The front bumper of an indoor patrol robot must give way 15 mm rearward on contact, under a push of up to 200 N; take heights from the floor and distances from the robot's middle. It fits between a skirt whose top is 94 mm up and whose screw heads reach 302.2 mm forward, and a tower that begins at 278 mm, on a base 500 mm wide that leans in by 7.2 degrees above 183 mm, with fixed side panels ending 223 mm forward. Two blocks inside it take M4 screws from the sides, 250 mm forward and 122 and 234 mm up; a laser scanner 255.5 mm forward needs a 120 degree view at a height of 134 mm, a lamp about 80 × 30 mm shines from each front corner at 174 mm, and two bumpers are wanted a year.

For two a year I form it from ABS sheet over a simple tool, with a wall of about 3 mm that survives knocks and can be painted.

The flat front stands at 318 mm. Pushed right in it is at 303, still ahead of the skirt's screw heads. The returns are 79 mm deep and end at 239 mm, which leaves 16 mm to the side panels for the 15 mm stroke. Top and bottom edges at 276 and 96 mm keep 2 mm from tower and skirt.

The returns have 3 degrees of draft, and the corners fall back in 21 degree facets. A groove 10 mm deep runs along the front at the scanner's height, with flanks at 38 degrees so that it leaves the tool. A routed slot of 300 × 16 mm in it gives the scanner about 140 degrees. The lamp windows and four 5.5 mm side holes are cut after forming.

Below the slot only a strip 30 mm high is left, 300 mm long, and alone it is too weak for the full push. Even with its ends held fast, 200 N at its middle gives 200 × 300 / 8 = 7500 N mm; its folded section has a modulus of about 170 mm³, so that is 44 MPa, where ABS yields at about 40. So I bond a 15 × 8 mm bar of aluminium 6082-T6 behind the strip with elastic adhesive, bent to follow the facets for 40 mm past each end of the slot. Alone and with free ends, the bar takes the push at 15000 / 160 = 94 MPa, which it bears easily. It lies 97 to 112 mm up, where the wall's back is flat, and passes 3 mm over the skirt when the bumper is pushed in. The bar is a piece of its own, 380 mm long, which I ask of its designer at this size; the model below is the ABS shell that takes it.

The model, in build123d:

```python
"""Front bumper: the scanner looks out through its groove.
x runs to the robot's left, y is the height from the floor, and z points forward from the flat front, 318 mm ahead of the robot's middle."""

import math
from functools import cache
from build123d import *

def tan(degrees):
    return math.tan(math.radians(degrees))


X, Y, Z = Vector(1, 0, 0), Vector(0, 1, 0), Vector(0, 0, 1)
SIDES = (1, -1)  # the robot's left (+x), then its right; it drives toward +z
CLEAR = {3: 3.4, 4: 4.5, 5: 5.5, 6: 6.6, 8: 9}  # clearance holes, ISO 273
BASE_HW = 250
NOSE_FLAT, NOSE_FACET = 150, 21  # half width of the flat front, and the angle at which its facets fall back
BAND_Z, BAND_KNEE, BAND_TOP = 96, 203, 276
NOSE_DEPTH, NOSE_SETBACK, NOSE_TOP_FLAT, NOSE_TOP_FACET = 79, 44, 160, 17
GROOVE_Z, GROOVE_W, GROOVE_DEPTH, GROOVE_DRAFT, GROOVE_LIP_R = 134, 21, 10, 38, 6
SCAN_SLOT = (300, 16)  # in the front groove; an aluminium bar, a piece of its own, is bonded behind the strip below it
LAMP_Z = 174
LAMP_OUTLINE = [(233, 15), (190, 15), (155, -15), (181, -15), (199, -3), (233, -3)]  # x, and height about LAMP_Z
LAMP_R = 2
TOWER_Z, TOWER_HW, SIDE_LEAN = 278, 238, 7.2
CORNER_R = 14
DRAFT = 3
WALL = 3
SLIDE_Z = (122, 234)
BUMPER_SCREW_DEPTH = 68


def half_width(z):
    """The tower's side plane at height z."""
    return TOWER_HW - (z - TOWER_Z) * tan(SIDE_LEAN)


SIDE_KNEE = TOWER_Z - (BASE_HW - TOWER_HW) / tan(SIDE_LEAN)  # where the side plane reaches the base's width
ON_BASE = (Align.CENTER, Align.CENTER, Align.MIN)


def boss(d, start, way, length, mode=Mode.ADD):
    with Locations(Plane(start, z_dir=way)):
        Cylinder(d / 2, length, align=ON_BASE, mode=mode)


def hole(d, start, way, depth):
    boss(d, start, way, depth, Mode.SUBTRACT)


def block(xs, ys, zs, mode=Mode.ADD):
    with Locations((sum(xs) / 2, sum(ys) / 2, sum(zs) / 2)):
        Box(abs(xs[1] - xs[0]), abs(ys[1] - ys[0]), abs(zs[1] - zs[0]), mode=mode)


def span(size, centre=0):
    return centre - size / 2, centre + size / 2


def outline(points, radius=0, plane=Plane.XY, grow=0):
    """A polygon, grown or shrunk, with one radius at all corners or one for each."""
    with BuildSketch(plane) as sketch:
        Polygon(*(points := grown(points, grow)), align=None)
        for point, r in zip(points, radius if isinstance(radius, list) else [radius] * len(points)):
            if r:
                fillet(vertices().sort_by_distance((*point, 0))[0], r)
    return sketch.sketch


def shifted(points, by):
    """A polyline moved to its right by so much, corners kept sharp."""
    ways = [(Vector(*b) - Vector(*a)).normalized() for a, b in zip(points, points[1:])]
    sides = [Vector(way.Y, -way.X) for way in ways]
    moved = [Vector(*p) + (a + b) * (by / (1 + a.dot(b))) for p, a, b in zip(points, sides[:1] + sides, sides + sides[-1:])]
    return [(p.X, p.Y) for p in moved]


def grown(points, by):
    """An anticlockwise polygon with its sides moved outward."""
    return shifted([points[-1], *points, points[0]], by)[1:-1] if by else list(points)


def faceted(crease, half, facet, rim, inset, setback=0):
    """A section across a formed shell: flat middle, two facets, round corners, drafted returns. Depth runs along -y, to 6 past the rim."""
    deep = rim + 6 + inset
    drop = (half - crease - (rim - setback) * tan(DRAFT)) / (1 / tan(facet) - tan(DRAFT))
    right = [(half + (deep - rim) * tan(DRAFT), -deep), (crease + drop / tan(facet), -setback - drop), (crease, -setback)]
    corners = right + [(-x, y) for x, y in right[::-1]]
    return outline(corners, [0, CORNER_R - inset, 0, 0, CORNER_R - inset, 0], grow=-inset).face()


@cache
def nose_body(inset):
    """The bumper's outside (inset 0) or inside: y is the height, z points out of its flat front."""
    drop = inset * tan(math.degrees(math.atan2(NOSE_SETBACK, BAND_TOP - BAND_KNEE)) / 2)  # keeps the wall even above the knee
    knee, top = BAND_KNEE - drop, BAND_TOP + 10 - drop
    rows = [(BAND_Z - 20, NOSE_FLAT, BASE_HW, NOSE_FACET, 0), (SIDE_KNEE, NOSE_FLAT, BASE_HW, NOSE_FACET, 0),
            (knee, NOSE_FLAT, half_width(knee), NOSE_FACET, 0), (top, NOSE_TOP_FLAT, half_width(top), NOSE_TOP_FACET, NOSE_SETBACK + 6)]
    mouth = GROOVE_W / 2 + GROOVE_DEPTH * tan(GROOVE_DRAFT)
    flank = [(GROOVE_W / 2, -GROOVE_DEPTH), (mouth, 0.05), (mouth + 8, 0.05), (mouth + 8, 5)]
    groove, radii = [(GROOVE_Z + s * y, z) for s in SIDES for y, z in flank[::s]], [1 + inset, GROOVE_LIP_R - inset, 0, 0]
    with BuildPart() as part:
        loft([Plane((0, z, 0), X, -Y) * faceted(crease, half, facet, NOSE_DEPTH, inset, setback) for z, crease, half, facet, setback in rows], ruled=True)
        extrude(outline(groove, radii + radii[::-1], Plane.YZ, inset), BASE_HW, both=True, mode=Mode.SUBTRACT)
    return part.part


def lamp_window(side, grow=0):
    corners = [(side * x, LAMP_Z + z) for x, z in LAMP_OUTLINE][::side]
    return outline(corners, LAMP_R + grow, grow=grow)


def bumper_screw(side, z):
    """On the outside of a bumper's return, pointing outward; in the bumper's own coordinates."""
    half, lean = (half_width(z), SIDE_LEAN) if z > SIDE_KNEE else (BASE_HW, 0)
    return Plane((side * (half - (NOSE_DEPTH - BUMPER_SCREW_DEPTH) * tan(DRAFT)), z, -BUMPER_SCREW_DEPTH), z_dir=(side, tan(lean), tan(DRAFT)))


BUMPER_SCREWS = [bumper_screw(s, z) for s in SIDES for z in SLIDE_Z]


def bumper_shell():
    with BuildPart() as part:
        add(nose_body(0))
        block(span(3 * BASE_HW), (BAND_Z, BAND_TOP), (-NOSE_DEPTH, 1), Mode.INTERSECT)
        add(nose_body(WALL), mode=Mode.SUBTRACT)
        for s in SIDES:
            extrude(lamp_window(s), NOSE_DEPTH - 20, dir=-Z, mode=Mode.SUBTRACT)
        for seat in BUMPER_SCREWS:
            hole(CLEAR[5], seat.origin + seat.z_dir, -seat.z_dir, WALL + 2)
    return part.part


def scan_slot():
    with BuildSketch() as sketch:
        with Locations((0, GROOVE_Z)):
            RectangleRounded(*SCAN_SLOT, 6)
    return sketch.sketch


with BuildPart() as part:
    add(bumper_shell())
    extrude(scan_slot(), -GROOVE_DEPTH - WALL - 1, mode=Mode.SUBTRACT)

result = part.part
```
